- In a colour sensor, a lamp lights a tile and a receiver beside it reads the reflection. This part holds both and a lens, and keeps lamp light from reaching the receiver directly.
- Datum: the sensor's middle; z points out to the tile. The housing's front wall lies from z = 0.1 to 1.6.
- Window in that wall: the outline stretched round a circle of 8.96 mm at x = -2.5 and one of 7.96 mm at x = 4.2.
- Ledges at z = -1.3 reach in from above and below to 4.5 mm off the middle.
- Receiver at x = -2.5: can 4.7 mm across and 5 mm long, its flange at z = -11.6.
- Lamp at x = 4.2: 5 mm across and 7.6 mm long, its flange at z = -6.5.
- Lens: 6.34 mm across, rim 1.2 mm thick, clear opening 5.2 mm.
- Room: 19 mm wide. 50,000 a year.

Stray light is the problem, so lamp and receiver each get a closed tube in one black ABS moulding.

The receiver's tube starts at 4.8 mm, a close fit on the can, and opens to 5.2 mm at the lens. There a straight seat, 6.4 mm across and 1.2 mm deep, centres the lens for bonding. The lamp's bore is 5.1 mm at the back and widens forward with draft. Both bores widen toward the front, so one side of the mould forms them. The wall between them is 1.5 mm behind the lens and 0.7 mm at the nose.

The nose follows the window with 0.08 mm of play and stands 0.4 mm proud of the wall. A flange 1.2 mm thick and 10.8 mm high lies between wall and ledges, with 0.1 mm on each side. It overlaps each ledge by 0.9 mm, so no screw is needed.

The part in CadQuery (millimetres):

```python
"""Light hood."""

import math
import cadquery as cq

DRAFT = 0.6
LEAD_IN = 0.3
LEAN = math.tan(math.radians(DRAFT))


def turned(points, x):
    """A solid of revolution about the upright axis at x through (r, z) points."""
    return cq.Workplane("XZ", origin=(x, 0, 0)).polyline(points).close().revolve(360, (0, 0), (0, 1))


def peg(d, z0, z1, x):
    """A round post or core pin, d across at z1 and wider by the draft at z0."""
    return turned([(0, z0), (d / 2 + abs(z1 - z0) * LEAN, z0), (d / 2, z1), (0, z1)], x)


def hull(circles, z, inset=0):
    """The outline that is stretched round two circles (x, r) on the x axis, listed from left to right."""
    (x0, r0), (x1, r1) = circles
    c = (r0 - r1) / (x1 - x0)
    s = math.sqrt(1 - c**2)
    r0, r1 = r0 - inset, r1 - inset
    return (
        cq.Workplane("XY", origin=(0, 0, z))
        .moveTo(x0 + r0 * c, -r0 * s)
        .lineTo(x1 + r1 * c, -r1 * s)
        .threePointArc((x1 + r1, 0), (x1 + r1 * c, r1 * s))
        .lineTo(x0 + r0 * c, r0 * s)
        .threePointArc((x0 - r0, 0), (x0 + r0 * c, -r0 * s))
        .close()
    )


HOOD_NOSE, HOOD_FLANGE_THICK, HOOD_WALL = 2, 1.2, 1.2
HOOD_FLANGE_X, HOOD_FLANGE_LENGTH, HOOD_FLANGE_WIDTH, HOOD_FLANGE_CORNER = 0.5, 15.4, 10.8, 2
LENS = 6.4
LENS_CLEAR = 5.2
LENS_RIM = 1.2
LENS_SEAT = -1.4
RECEIVER_X = -2.5
RECEIVER_BACK = -11.6
RECEIVER = 4.7
LAMP_X = 4.2
LAMP_BACK = -6.5
LAMP = 5
HOOD_OUTLINE = [(RECEIVER_X, LENS / 2 + HOOD_WALL), (LAMP_X, LAMP / 2 + HOOD_WALL + 0.2)]


def hood_flange():
    """The flange drawn both ways from its middle plane with draft."""
    outline = cq.Sketch().rect(HOOD_FLANGE_LENGTH, HOOD_FLANGE_WIDTH).vertices().fillet(HOOD_FLANGE_CORNER)
    middle = cq.Workplane("XY", origin=(HOOD_FLANGE_X, 0, -HOOD_FLANGE_THICK / 2))
    upper = middle.placeSketch(outline).extrude(HOOD_FLANGE_THICK / 2, combine=False, taper=DRAFT)
    lower = middle.placeSketch(outline).extrude(-HOOD_FLANGE_THICK / 2, combine=False, taper=DRAFT)
    return upper.union(lower)


def receiver_bore():
    """Formed from the front. The lens is bonded into a short straight seat."""
    r, stop = LENS / 2, LENS_CLEAR / 2
    return turned(
        [
            (0, RECEIVER_BACK),
            (RECEIVER / 2 + 0.05, RECEIVER_BACK),
            (stop, LENS_SEAT),
            (r, LENS_SEAT),
            (r, LENS_SEAT + LENS_RIM),
            (r + 0.1, LENS_SEAT + LENS_RIM + LEAD_IN),
            (r + 0.15, HOOD_NOSE),
            (0, HOOD_NOSE),
        ],
        RECEIVER_X,
    )


result = (
    hood_flange()
    .union(hull(HOOD_OUTLINE, 0).extrude(HOOD_NOSE, taper=DRAFT))
    .union(hull(HOOD_OUTLINE, -HOOD_FLANGE_THICK, 0.15).extrude(LAMP_BACK + HOOD_FLANGE_THICK, taper=DRAFT))
    .union(peg(RECEIVER + 2 * HOOD_WALL, LAMP_BACK, RECEIVER_BACK, RECEIVER_X))
    .cut(receiver_bore())
    .cut(peg(LAMP + 0.1, HOOD_NOSE, LAMP_BACK, LAMP_X))
)
```
